At the motor end of a stage, the moving nut must meet a firm stop before the carriage reaches anything. This part is that stop. Datum: floor of a round seat in the motor mount, on the screw axis. Sizes in mm.
- Seat: 14 bore, 4 deep, with an 11 hole in its floor.
- The 8 mm screw turns inside at up to 4,200 rpm.
- The nut's flange first touches a rubber-like ring, 14 outside, 10 inside and 6 long, at 18.5. The ring may squash 1.5 before metal must meet metal.
- Screw heads on the flange leave a free circle 15.5 across.
- Bellows ride 7.3 above the axis.
- Push: 2.8 kN when the motor stalls.
- 400 a year.

Metal contact is due at 17 mm from the seat floor, so the sleeve is 17 mm long: 12.5 of body and 4.5 of neck. The 6 mm ring is stretched over the 10.6 mm neck, rests on the shoulder and stands 1.5 proud.

The body is 13.95 mm across. It slides into the seat, where retaining compound holds it, and it stays under the bellows and inside the screw heads. The push goes straight to the seat floor, so the compound carries none of it.

An 8.6 mm bore leaves 0.3 mm round the screw. The neck's end face, after its edge break, is 20.5 mm²; 2.8 kN gives 137 MPa, against 240 for 6061-T6. Steel isn't needed.

Turning suits a round part like this: neck, outside and bore come from one chucking, and the seated end is faced in a second. As a separate piece it also spares milling a long nose on the mount.

CAD program (build123d, mm):

```python
"""Stop sleeve. Carries the stop of the motor end out under the bellows, to the flange of the nut. Along z, with its shoulder at z = 0."""

from build123d import *

TRAVEL = 50
OVERTRAVEL = 0.5  # at each end, up to the bumper
MID_X = 84.5  # middle of the stroke
POSE = 19
CARRIAGE_X = MID_X + POSE
STROKE = (-TRAVEL / 2 - OVERTRAVEL - POSE, TRAVEL / 2 + OVERTRAVEL - POSE)
EDGE_BREAK = 0.3
NOSE_X = 168
NUT_FLANGE_T = 4
BRACKET_X = 39.5
BUMPER_L = 6
BUMPER_PROUD = 1.5
NECK_D, NECK_BORE, NECK_L = 10.6, 8.6, BUMPER_L - BUMPER_PROUD  # the ring (bumper) stands BUMPER_PROUD beyond the neck
SLEEVE_D = 13.95
SLEEVE_IN = 4
SLEEVE_X = CARRIAGE_X + STROKE[1] + BRACKET_X + NUT_FLANGE_T + BUMPER_L  # its shoulder
SLEEVE_L = NOSE_X + SLEEVE_IN - SLEEVE_X
DOWN = (Align.CENTER, Align.CENTER, Align.MAX)
UP = (Align.CENTER, Align.CENTER, Align.MIN)


def hole(d, depth, lead_in=0.0):
    """A flat-bottomed or through hole at the current locations."""
    Cylinder(d / 2, depth, align=DOWN, mode=Mode.SUBTRACT)
    if lead_in:
        Cone(d / 2 - lead_in, d / 2 + lead_in, 2 * lead_in, align=DOWN, mode=Mode.SUBTRACT)


def neck():
    """The metal stop that carries a bumper, at the current locations."""
    Cylinder(NECK_D / 2, NECK_L - EDGE_BREAK, align=UP)
    with Locations((0, 0, NECK_L - EDGE_BREAK)):
        Cone(NECK_D / 2, NECK_D / 2 - EDGE_BREAK, EDGE_BREAK, align=UP)


with BuildPart() as sleeve:
    Cylinder(SLEEVE_D / 2, SLEEVE_L, align=DOWN)
    chamfer(sleeve.edges().sort_by(Axis.Z)[0], EDGE_BREAK)
    neck()
    with Locations((0, 0, NECK_L)):
        hole(NECK_BORE, NECK_L + SLEEVE_L)

result = sleeve.part
```
